A stepper rotor has a toothed iron piece on each side of a ring magnet, 19 mm outside, 12 mm inside and 2 mm thick. We need 200,000 pieces a year, two for each motor. Each takes up 5.5 mm of the shaft, whose seat measures 5.512 to 5.520 mm, and shares a torque of 85 mNm. The stator bore is 22 mm, with teeth about 1.15 mm wide at 14.4° pitch, and the air gap is 0.1 mm. The teeth on the two sides of the magnet must stand 7.2° apart, set by a 1.5 mm pin that runs through both pieces at 5 mm radius. The magnet must sit centrally without touching the shaft.

Teeth, pin hole and locating pips all run along the axis, so the piece can be pressed from soft-magnetic iron powder and sintered, with almost no waste.

It has 25 teeth with 1.6 mm grooves, 1.2 mm deep. The pin hole lies a quarter pitch off the teeth. When one piece is turned over, the pin sets the two half a pitch apart, which is the 7.2°, and a single tool makes both sides.

Four pips, 1.6 mm across and 0.5 high, fit inside the magnet with 0.1 mm of play and keep it off the shaft. From each side they leave 1 mm between them.

Powder pressing can't hold the air gap, so 0.1 mm is left on teeth and bore and ground off in one holding, to 21.8 and 5.5 mm. The bore is 0.004 to 0.020 mm tight on the shaft; I estimate at least 0.55 N m of grip for the two pieces together, still to be tested. The outer rim has a 0.3 × 0.5 mm lead-in for entering the stator.

The part in CadQuery (millimetres):

```python
"""Rotor half."""

from math import radians
import cadquery as cq

LEAD_IN = 0.3
BORE_D, AIR_GAP = 22, 0.1
TEETH = 25
TOOTH_W = 1.15
ROTOR_GROOVE = 1.2
TOOTH_STEP = 360 / TEETH
GROOVE_W = round(BORE_D / 2 * radians(TOOTH_STEP) - TOOTH_W, 1)
HALF_L = 5.5
ROTOR_BORE = 5.5
ROTOR_LEAD = 0.5
CLOCK_D = 1.5
CLOCK_AT = 5
MAGNET_BORE = 12
PIP_D, PIP_H, PIP_PLAY = 1.6, 0.5, 0.1  # four pips on each half centre the magnet
ROTOR_D = BORE_D - 2 * AIR_GAP


def rotor_grooves():
    """The teeth lie a quarter pitch off the pin hole on +x, so a half that is turned over stands half a pitch on."""
    bottom = ROTOR_D / 2 - ROTOR_GROOVE
    length = ROTOR_GROOVE + 1 + GROOVE_W / 2
    return (
        cq.Workplane("XY")
        .polarArray(bottom + length / 2, 0.25 * TOOTH_STEP, 360, TEETH)
        .slot2D(length, GROOVE_W)
        .extrude(HALF_L)
    )


def rotor_rim():
    """The ground tops of the teeth as (radius, z), with the lead-in for the stator's bore."""
    return [(ROTOR_D / 2 - LEAD_IN, 0), (ROTOR_D / 2, ROTOR_LEAD), (ROTOR_D / 2, HALF_L)]


def rotor_blank():
    """A half without its grooves; z = 0 is its outer face."""
    bore = ROTOR_BORE / 2
    return (
        cq.Workplane("XZ")
        .polyline([(bore + LEAD_IN, 0), *rotor_rim(), (bore + LEAD_IN, HALF_L),
                   (bore, HALF_L - LEAD_IN), (bore, LEAD_IN)])
        .close()
        .revolve(360, (0, 0, 0), (0, 1, 0))
    )


pin_hole = cq.Workplane("XY").center(CLOCK_AT, 0).circle(CLOCK_D / 2).extrude(HALF_L)
pips = (
    cq.Workplane("XY", origin=(0, 0, HALF_L))
    .polarArray((MAGNET_BORE - PIP_D) / 2 - PIP_PLAY, 45, 360, 4)
    .circle(PIP_D / 2)
    .extrude(PIP_H, taper=12)
)

result = rotor_blank().cut(rotor_grooves()).cut(pin_hole).union(pips)
```
